A delivery vehicle's load floor has an opening over its battery. This part closes it and becomes part of the floor. Datum: centre of the opening, on the deck's top face.

- Opening 372 (x) by 320 (y) mm, corner radius 8. Two round notches in its -x edge, radius 12 about x -188, y ±80, reach out to x -200. They let a key down to the battery's strap screws, and must be covered too.
- The deck has M4 threads at x ±199, y ±120.
- The battery's handles end 16 mm below the datum face.
- The whole load, 200 kg, may lie on it in soft bags.
- Crates slide across it, and hands lift it out to change the battery. Nothing may stand above its top face.
- Outdoor use, wet shoes and goods.
- 100 a year.

The load sets the thickness. Spread over the opening, 200 kg is 0.0165 MPa. Taken as a plain strip over the 320 mm span, a 3.04 mm sheet sees 0.75 × 0.0165 × 320² / 3.04² = 137 MPa. 5052-H32 yields near 190, and the other two edges help.

The plate is 424 x 372 mm, so it laps the deck by 26 mm all round, except at the two notches, where 12 mm are left. That still covers them. The four screws sit in the middle of the 26 mm lap, 13 mm from its edge along x. Their heads must not catch a crate, so the holes are countersunk to 9.2 mm. That sinks 2.35 mm deep, which this sheet has room for.

It is laser cut flat. Both faces get a 0.3 mm chamfer on the router because hands grip the edge. Corners are rounded to 14 mm. It stays bare, since sliding crates would scrape paint off.

CAD program (OpenSCAD, mm):

```openscad
// Hatch.

$fn = 96;

BRACKET = 3.04;
CLEAR_4 = 4.5;  // M4 screw holes
EDGE_BREAK = 0.3;  // chamfer on the cut edges of the large sheets that a hand meets; small ones are tumbled
HATCH_W = 372;
HATCH_L = 320;
HATCH_LAP = 26;
HATCH_R = 14;
HATCH_SCREWS = [for (a = [-1, 1], b = [-1, 1]) [a * 199, b * 120]];
HATCH_SINK = 9.2;
edge = EDGE_BREAK;
eps = 0.01;

module outline(inset = 0) {
    offset(r = HATCH_R - inset)
        square([HATCH_W + 2 * HATCH_LAP - 2 * HATCH_R,
                HATCH_L + 2 * HATCH_LAP - 2 * HATCH_R], center = true);
}

module plate() {
    hull() {
        linear_extrude(BRACKET) outline(edge);
        translate([0, 0, edge])
            linear_extrude(BRACKET - 2 * edge) outline();
    }
}

// 90 degree countersink, its mouth at z = BRACKET
module countersunk_hole() {
    sink_depth = (HATCH_SINK - CLEAR_4) / 2;
    translate([0, 0, -eps])
        cylinder(h = BRACKET + 2 * eps, d = CLEAR_4);
    translate([0, 0, BRACKET - sink_depth])
        cylinder(h = sink_depth + eps, r1 = CLEAR_4 / 2, r2 = HATCH_SINK / 2 + eps);
}

module hatch() {
    difference() {
        plate();
        for (p = HATCH_SCREWS)
            translate(p) countersunk_hole();
    }
}

hatch();
```
